An infrared emitter must shine squarely through a spinning code disc, and dust must be kept off that disc. The holder for both jobs goes on the underside of a 47 mm circuit board in a motor's encoder, at about 100 °C; measure downward from that face. The emitter sits 14.5 mm from the axis. Its metal can is 4.7 mm across and 4.6 long, with a rim 5.4 mm across and 0.4 thick at the back and a lens standing 1 mm out in front. The can mustn't touch the board's tracks, nor the lens the disc, whose top is at 6.65 mm.

Four board posts, 4.8 mm thick, stand 19.6 mm from the axis, the nearest two 60° to either side of the emitter, and the deck they rise from is at 9.8 mm. On the deck, below the emitter, lies a detector board 1 mm thick that reaches 22.2 mm from the axis. A socket of 5.5 x 3 mm hangs from the board at 19.85 mm on the emitter's side. There is room inside a 50 mm circle. The circuit board has a 13 mm hole in the middle, through which the disc's hub is turned and screwed down, and a gasketed cover closes over the whole encoder. We build 100,000 encoders a year.

Ring and emitter seat make one moulding in PBT-GF30, parted at the face that is bonded to the board.

The ring passes outside the posts: its inside radius is about 22.4 mm, and they reach 22. At its lower edge, beside the detector board, it has widened to 22.5, which leaves 0.3 mm. It is 9.5 mm deep and stops 0.3 mm above the deck, so the board rests on its posts and not on the ring.

The ring alone doesn't keep dust off the disc: that 0.3 mm slit stays open, and so does the 13 mm hole in the board. The cover's gasket keeps outside dust from both, but bits loose under the cover could still fall through the hole, so the circuit board's designer is asked for a stick-on film 17 mm across. It goes on the board's upper face once the hub is set, and laps the hole by 2 mm all round. Bits finer than 0.3 mm could still pass the slit, so the encoder is vacuumed after that, just before its cover goes on.

A bridge 10 mm wide and 1.5 thick runs inward to a 7 mm tube over the track. The tube's bore tapers from 4.9 to 4.8 mm and holds the 4.7 mm can upright. At the board end a pocket 5.6 mm across and 0.8 deep takes the rim, which rests on the ledge below. That keeps the metal 0.4 mm off the tracks and puts the lens at 0.4 + 4.6 + 1 = 6.0 mm, 0.65 from the disc. The emitter therefore sits at its height before its leads are soldered. The bridge is cut away round the socket.

The model, in OpenSCAD:

```openscad
// Emitter holder. A dust ring round the posts, with a bridge that holds the emitter over the track; z = 0 is bonded to the board.

$fn = 192;

MOULD_DRAFT = 0.7;
TRACK_R = 14.5;
POST_H = 9.8;
HOLDER_D = 47.4;
HOLDER_H = POST_H - 0.3;
HOLDER_WALL = 1.2;
BRIDGE_W = 10;
BRIDGE_T = 1.5;
TUBE_D = 7;
TUBE_L = 4.5;
LED_D = 4.7;
LED_RIM_D = 5.4;
LED_RIM_T = 0.4;
LED_STANDOFF = 0.4;  // keeps the metal can off the board's pads and tracks
HEADER_AT = 19.85;
STACKER_W = 5.5;
STACKER_L = 3;

inside = HOLDER_D / 2 - HOLDER_WALL;
draft = HOLDER_H * tan(MOULD_DRAFT);
eps = 0.01;

module ring() {
    translate([0, 0, -HOLDER_H])
        difference() {
            cylinder(h = HOLDER_H, r1 = HOLDER_D / 2 + 0.1 - draft, r2 = HOLDER_D / 2 + 0.1);
            translate([0, 0, -eps])
                cylinder(h = HOLDER_H + 2 * eps, r1 = inside, r2 = inside - draft);
        }
}

module bridge() {
    translate([0, 0, -BRIDGE_T])
        linear_extrude(BRIDGE_T)
            difference() {
                intersection() {
                    translate([0, -TRACK_R]) {
                        circle(BRIDGE_W / 2);
                        translate([-BRIDGE_W / 2, -HOLDER_D])
                            square([BRIDGE_W, HOLDER_D]);
                    }
                    circle(inside + 0.4);
                }
                translate([0, -HEADER_AT])
                    square([STACKER_W + 0.6, STACKER_L + 0.6], center = true);
            }
}

module tube() {
    translate([0, -TRACK_R, -TUBE_L])
        cylinder(h = TUBE_L, r1 = TUBE_D / 2 - 0.1, r2 = TUBE_D / 2);
}

module led() {
    translate([0, -TRACK_R, 0]) {
        translate([0, 0, -TUBE_L - eps])
            cylinder(h = TUBE_L + 2 * eps, r1 = LED_D / 2 + 0.1, r2 = LED_D / 2 + 0.05);
        translate([0, 0, -LED_STANDOFF - LED_RIM_T])
            cylinder(h = LED_STANDOFF + LED_RIM_T + eps, r = LED_RIM_D / 2 + 0.1);
    }
}

difference() {
    union() {
        ring();
        bridge();
        tube();
    }
    led();
}
```
